Under an aircraft's belly hangs a camera ball that pans and tilts. This piece covers one side of it, and a second one, turned by 180°, covers the other; 24 are needed a year. From the ball's centre, with y along the tilt axis and z up, the tilting drum has a radius of 121 mm and reaches to y 58. A carrying arm, 40 mm wide, stands at y 70 to 78, with a cable loop outside it to y 99. Above lies a round plate, 168 mm in diameter, with its underside at z 129 and M4 clearance holes at x ±64, y 37. The piece must go on from the side after the ball is hung. It meets rain and an airstream of 160 km/h, about 40 N on its side.

This is a cover, not a bearer: the arm inside holds the ball. What matters is a smooth outside, room within and clearance to the drum.

The cheek carries on the drum's sphere, 121 mm in radius, and starts at y 59, 1 mm off the drum's face. Half a collar, 84 mm in radius, rises from it to the plate. Where the collar passes over the drum it is hollowed to 122.5 mm, which leaves 1.5 mm. It ends 0.2 mm short of the middle plane, so the two pieces close without fouling.

A sphere, a collar and an undercut in one thin shell would need a costly split mould, so it is sintered in PA12 with walls of 2.5 mm. The side toward the drum is open, and powder falls out there. Two lugs, 10 mm high, stand inside the collar under the plate's holes, with 5 mm bores for M4 inserts.

The model, in CadQuery:

```python
"""Yoke shell. One cheek of the ball with half of the collar."""

import math
import cadquery as cq

BALL_R = 121
DRUM_HALF = 58
COLLAR_R = 84
COLLAR_TOP = 129
BALL_WALL = 2.5
SHELL_SCREWS = (74, 30)


def block(x0, x1, y0, y1, z0, z1):
    return cq.Workplane("XY", origin=(x0, y0, z0)).box(x1 - x0, y1 - y0, z1 - z0, centered=False)


def ball(r):
    return cq.Workplane("XY").sphere(r).rotate((0, 0, 0), (1, 0, 0), 90)


SHELL_SPOTS = [(s * SHELL_SCREWS[0] * math.cos(math.radians(SHELL_SCREWS[1])), SHELL_SCREWS[0] * math.sin(math.radians(SHELL_SCREWS[1]))) for s in (-1, 1)]

cheek = DRUM_HALF + 1

collar = (
    cq.Workplane("XY", origin=(0, 0, 70))
    .circle(COLLAR_R)
    .extrude(COLLAR_TOP - 70)
    .intersect(block(-200, 200, 0.2, 200, 0, 200))
    .cut(ball(BALL_R + 1.5).intersect(block(-200, 200, -10, cheek, -200, 200)))
)

bosses = (
    cq.Workplane("XY", origin=(0, 0, COLLAR_TOP - 10))
    .pushPoints(SHELL_SPOTS)
    .circle(10)
    .extrude(12)
)
bore = (
    cq.Workplane("XY", origin=(0, 0, 50))
    .circle(COLLAR_R - BALL_WALL)
    .extrude(COLLAR_TOP + 1 - 50)
    .cut(bosses)
)
screws = (
    cq.Workplane("XY", origin=(0, 0, COLLAR_TOP))
    .pushPoints(SHELL_SPOTS)
    .circle(5 / 2)
    .extrude(-11)
)

shell = (
    ball(BALL_R)
    .intersect(block(-200, 200, cheek, 200, -200, 200))
    .union(collar)
    .cut(ball(BALL_R - BALL_WALL))
    .cut(bore)
    .cut(screws)
)

result = shell
```
